Two of these carry the piston of an electric actuator in its barrel, 1,200 a year in all.

1. Piston: 40.2 mm across, with a groove of 38 mm root diameter and 8.1 mm width for each ring. The piston is one piece, so the ring has to go on over its rim.
2. Barrel: honed aluminium, 41 mm bore, with two lengthwise grooves 8.3 mm wide that the ring slides across.
3. Worst load: 72 N sideways on one ring, at 250 mm/s.
4. Grease cannot be counted on.
5. The piston must never touch the barrel, and the bore must not be scored.

Running dry on aluminium calls for a soft, slippery material, so the ring is acetal. It is turned and parted from tube, then slit. The 1.2 mm slit lets it spring open over the piston's rim and close in the groove.

The outside is 40.9 mm, which leaves 0.1 mm of play in the bore. The ring stands 0.35 mm proud of the piston all round and so keeps metal off metal. It is 8 mm wide and floats by 0.1 mm in its groove.

Between the edge chamfers 7.4 mm bears. When the load points at one of the barrel's grooves, 8.3 mm of the ring's width has nothing to bear on, so the pressure is at worst 72 / ((40.9 − 8.3) × 7.4) = 0.30 MPa, and at 250 mm/s the PV is 0.075 MPa m/s. Dry acetal stands about 0.1, so there is margin, though not for much more side load.

Both outer edges have a 0.3 mm chamfer, which helps the ring into the bore.

The part in FreeCAD (millimetres):

```python
"""Wear ring."""

import FreeCAD as App
import Part
from FreeCAD import Vector

EDGE = 0.3
RING_D = 40.9
RING_ROOT = 38
RING_W = 8
RING_SLIT = 1.2


def half_section(points):
    """The half section of a round piece, from (diameter, z) corners."""
    corners = [Vector(d / 2, 0, z) for d, z in points]
    return Part.Face(Part.makePolygon(corners + corners[:1]))


ring = half_section([(RING_ROOT, 0), (RING_D - 2 * EDGE, 0), (RING_D, EDGE), (RING_D, RING_W - EDGE),
                     (RING_D - 2 * EDGE, RING_W), (RING_ROOT, RING_W)]).revolve(Vector(0, 0, 0), Vector(0, 0, 1), 360)
# The slit lets it spring over the piston
ring = ring.cut(Part.makeBox(RING_D, RING_SLIT, RING_W, Vector(0, -RING_SLIT / 2, 0)))

result = ring.removeSplitter()
Part.show(result)
```
